Cover the rear half of a rack-carrying robot. x runs back from the drive axle, y right, z up from the ground.

- Four posts with M6 threads: tops at z 218 at (414, ±170), z 223 at (143, ±285).
- Rail ears, R146.4 about (300, ±170), take M4 screws at z 59, 26° round each corner. The bumper's top is at 45.
- A front cover meets it above the axle; the halves hinge at z 185, 3° each way.
- Tyres: radius 100 about z 100, out to y ±320.
- A platform rises through it: a 424 disc, a lobe to x 268, and a 120 x 110 lobe centred 224 out at 35°. The plate above comes down to z 295.
- A scanner, 60 square, looks out at (354, −231).
- Reached from behind: controls within y ±140, z 70 to 130; fuses, 132 x 30, at y 10, z 147; a stop plate, 70 x 50, at y −118, z 191.

300 a year; no large mould.

At 300 a year a forming tool suits this size better than an injection mould, so the shell is thermoformed from ABS, drawn 3 thick, then trimmed and painted.

Forming asks for draft and radii: the walls lean 1°, the raised middle 3°, and the deck's edge has R8. The deck lies at z 232 and the middle at 285, 10 under the lowered plate.

The edge stops 3.5 behind the axle plane, half of a 7 mm seam. At the top the fold closes that seam by (285 − 185) x tan 3° = 5.2, so the covers do not meet.

Tapered cups, 11 and 6 deep, reach down to the posts and hide the screw heads. Their plain 8 mm holes give M6 screws some play. The wheel arches flare out to 328.5, past the tyres.

The opening follows the platform's outline with 11 to spare. Two trimmed openings give access from behind: one for the stop plate, and a stepped one for controls and fuses together. These all stay on the frame, so the shell carries no wiring. Once the plate above and the stop plate are off, it moves back a little and lifts away.

The part in CadQuery (millimetres):

```python
"""Rear shell."""

import math
import cadquery as cq

SIDES = (-1, 1)
CLEAR = {3: 3.4, 4: 4.5, 5: 5.5, 6: 6.6, 8: 9, 10: 11}  # clearance holes


def polar(r, angle, centre=(0, 0)):
    return centre[0] + r * math.cos(math.radians(angle)), centre[1] + r * math.sin(math.radians(angle))


def tan(angle):
    return math.tan(math.radians(angle))


CORNER_X, CORNER_Y, SHELL_R = 300, 170, 150  # centres and radius of the plan's corners, at the lower edge
SHELL_Z, DECK_Z, DECK_EDGE_R, SEAM = 46, 232, 8, 7
WALL, DRAFT = 3, 1
CROWN_FRONT, CROWN_REAR, CROWN_Y, CROWN_CUT, CROWN_R, CROWN_FOOT_R = -261, 309, 247, 60, 6, 3
CROWN_Z, CROWN_DRAFT, CROWN_GAP = 285, 3, 11  # top of the raised centre, and its gap round the lift frame
ARCH_R, FLARE_R, FLARE_Y, FLARE_ANGLE, FLARE_EDGE_R = 102, 112, 328.5, 43, 7
FLARE_DRAFT, FLARE_SPREAD = 1.2, 2  # the flare runs on down below the axle
FLARE_DEPTH = 15
CUP_R, CUP_ANGLE, CUP_FLOOR_R, CUP_RIM_R, CUP_HOLE, END_CUP, SIDE_CUP = 11.5, 18, 3, 5, 8, 11, 6  # the last two are depths; taper and radii let the sheet form
REAR_POSTS = [(x, s * y) for x, y in ((414, 170), (143, 285)) for s in SIDES]
CUP_DEPTH = {post: END_CUP if abs(post[0]) > CORNER_X else SIDE_CUP for post in REAR_POSTS}
HEM_ANGLE, HEM_Z = 26, 59  # low screws, round the corner from the end face
SCANNER_AT, SCANNER_HEADING = (354, -231), -45
SCANNER_CUT, SCANNER_CUT_BACK = (93, 75), 6
CHARGE_Z, SERVICE_WINDOW, FUSE_WINDOW, STOP_WINDOW = 100, (290, 72, 8), (144, 56, 8), (76, 56, 8)  # openings in the rear shell
AXLE_Z = 100
LIFT_R = 212
LOBE_R = 33
JACKS = [(235, 0), (-150, 190), (-150, -190)]
MODULE = 2.5
RING_TEETH = 168
PINION_TEETH = 24
PINION_HEADING = 35
PINION_R = MODULE * (RING_TEETH + PINION_TEETH) / 2
FUSE_BLOCK_AT = (10, 147)
REAR_STOP_AT = (-118, 191)


def rounded_rect(width, height, r):
    return cq.Sketch().rect(width, height).vertices().fillet(r)


def skin_r(z):
    return SHELL_R - (z - SHELL_Z) * tan(DRAFT)


def skin(out, low, high):
    """The shells' drafted wall as a solid, out above their outside."""
    r = skin_r(low) + out
    return (
        cq.Workplane(origin=(0, 0, low))
        .placeSketch(rounded_rect(2 * (CORNER_X + r), 2 * (CORNER_Y + r), r))
        .extrude(high - low, taper=DRAFT)
    )


def arch_outline(work, r):
    """A wheel arch's flare of radius r about the axle, drawn on a workplane."""
    x, y = polar(r, FLARE_SPREAD)
    foot_x, foot_y = polar(AXLE_Z, FLARE_SPREAD - 90, (x, y))
    return (
        work.moveTo(foot_x, foot_y)
        .lineTo(x, y)
        .threePointArc((0, r), (-x, y))
        .lineTo(-foot_x, foot_y)
        .close()
    )


def flare_form(inset, low):
    """The flare on the -y side; its outer face leans with the wall."""
    flare_r = FLARE_R - inset * tan(45 - FLARE_ANGLE / 2)
    face = cq.Plane(origin=(0, -FLARE_Y, AXLE_Z), xDir=(1, 0, 0), normal=(0, -1, tan(FLARE_DRAFT)))
    flare = arch_outline(cq.Workplane(face).workplane(offset=-inset), flare_r)
    flare = arch_outline(flare.workplane(offset=-FLARE_DEPTH), flare_r + FLARE_DEPTH * tan(FLARE_ANGLE)).loft()
    flare = flare.faces("<Y").edges("not <Z").fillet(FLARE_EDGE_R - inset)
    below = cq.Workplane(origin=(0, 0, low - 100)).box(800, 800, 100, centered=(True, True, False))
    return flare.cut(below)


def shell_form(inset, low):
    """Both shells as one solid, inset from their outside: with inset WALL it is the forming tool."""
    deck, cut = DECK_Z - inset, CROWN_CUT - inset * (2 - math.sqrt(2))
    x0, x1, y, r = CROWN_FRONT + inset, CROWN_REAR - inset, CROWN_Y - inset, 2 * CROWN_R - inset
    cup_r = CUP_R + inset * tan(45 - CUP_ANGLE / 2)

    half = [(x0, y - cut), (x0 + cut, y), (x1 - cut, y), (x1, y - cut)]
    corners = [(u, -v) for u, v in half] + half[::-1]
    crown = (
        cq.Workplane(origin=(0, 0, deck))
        .placeSketch(cq.Sketch().polygon([*corners, corners[0]]).vertices().fillet(r))
        .extrude(CROWN_Z - DECK_Z, taper=CROWN_DRAFT)
        .faces(">Z").edges().fillet(CROWN_R - inset)
    )

    form = skin(-inset, low, deck).faces(">Z").edges().fillet(DECK_EDGE_R - inset)
    for post, depth in CUP_DEPTH.items():
        form = form.cut(
            cq.Workplane(
                obj=cq.Solid.makeCone(cup_r, cup_r + depth * tan(CUP_ANGLE), depth, cq.Vector(*post, deck - depth))
            )
        )
    form = form.edges("%CIRCLE").filter(lambda e: abs(e.radius() - cup_r) < 0.01).fillet(CUP_FLOOR_R + inset)
    form = form.faces(">Z").edges("%CIRCLE").filter(lambda e: e.radius() < 2 * cup_r).fillet(CUP_RIM_R - inset)

    form = form.union(crown)
    foot = cq.selectors.BoxSelector((x0 - 1, -y - 1, deck - 1), (x1 + 1, y + 1, deck + 1))
    form = form.edges(foot).fillet(CROWN_FOOT_R + inset)

    flare = flare_form(inset, low)
    return form.union(flare).union(flare.mirror("XZ"))


def lift_cut(grow):
    """The lift frame in plan: a disc with a lobe at each lift nut and one for the turning motor."""
    r, width = LIFT_R + grow, 2 * (LOBE_R + grow)
    plan = cq.Workplane(origin=(0, 0, CROWN_Z)).circle(r).extrude(-2 * WALL)
    for x, y in JACKS:
        plan = plan.union(
            cq.Workplane(origin=(math.hypot(x, y) - 30, 0, CROWN_Z))
            .slot2D(60 + width, width)
            .extrude(-2 * WALL)
            .rotate((0, 0, 0), (0, 0, 1), math.degrees(math.atan2(y, x)))
        )
    plan = plan.union(
        cq.Workplane(origin=(PINION_R - 16, 0, CROWN_Z))
        .placeSketch(rounded_rect(120 + 2 * grow, 110 + 2 * grow, 12 + grow))
        .extrude(-2 * WALL)
        .rotate((0, 0, 0), (0, 0, 1), PINION_HEADING)
    )
    return (
        plan.edges("|Z")
        .filter(lambda e: abs(math.hypot(e.Center().x, e.Center().y) - r) < 0.01)
        .fillet(20 - grow)
    )


def scanner_cut():
    return (
        cq.Workplane(origin=(-SCANNER_CUT_BACK, 0, DECK_Z))
        .placeSketch(rounded_rect(*SCANNER_CUT, 3.5))
        .extrude(-2 * WALL)
        .rotate((0, 0, 0), (0, 0, 1), SCANNER_HEADING)
        .translate((*SCANNER_AT, 0))
    )


def hem_place(side):
    """On the shell's outside at a low screw, with z pointing out."""
    x, y = polar(skin_r(HEM_Z), side * HEM_ANGLE, (CORNER_X, side * CORNER_Y))
    return cq.Plane(origin=(x, y, HEM_Z), xDir=(0, 0, 1), normal=(*polar(1, side * HEM_ANGLE), 0))


shell = shell_form(0, SHELL_Z).cut(shell_form(WALL, SHELL_Z - 10))
shell = shell.intersect(cq.Workplane(origin=(SEAM / 2, 0, 0)).box(500, 800, 300, centered=(False, True, False)))
shell = shell.cut(lift_cut(CROWN_GAP)).cut(scanner_cut())
shell = shell.cut(cq.Workplane("XZ", origin=(0, 0, AXLE_Z)).circle(ARCH_R).extrude(FLARE_Y + 5, both=True))
shell = shell.cut(
    cq.Workplane(origin=(0, 0, DECK_Z)).pushPoints(REAR_POSTS).circle(CUP_HOLE / 2).extrude(-(END_CUP + 2 * WALL))
)
for s in SIDES:
    shell = shell.cut(cq.Workplane(hem_place(s)).circle(CLEAR[5] / 2).extrude(2 * WALL, both=True))

# For the service panel with its fuses, and for the rear stop button
for (y, z), window in (
    ((0, CHARGE_Z), SERVICE_WINDOW),
    (FUSE_BLOCK_AT, FUSE_WINDOW),
    (REAR_STOP_AT, STOP_WINDOW),
):
    shell = shell.cut(
        cq.Workplane("YZ", origin=(CORNER_X + SHELL_R, y, z)).placeSketch(rounded_rect(*window)).extrude(-10)
    )

result = shell
```
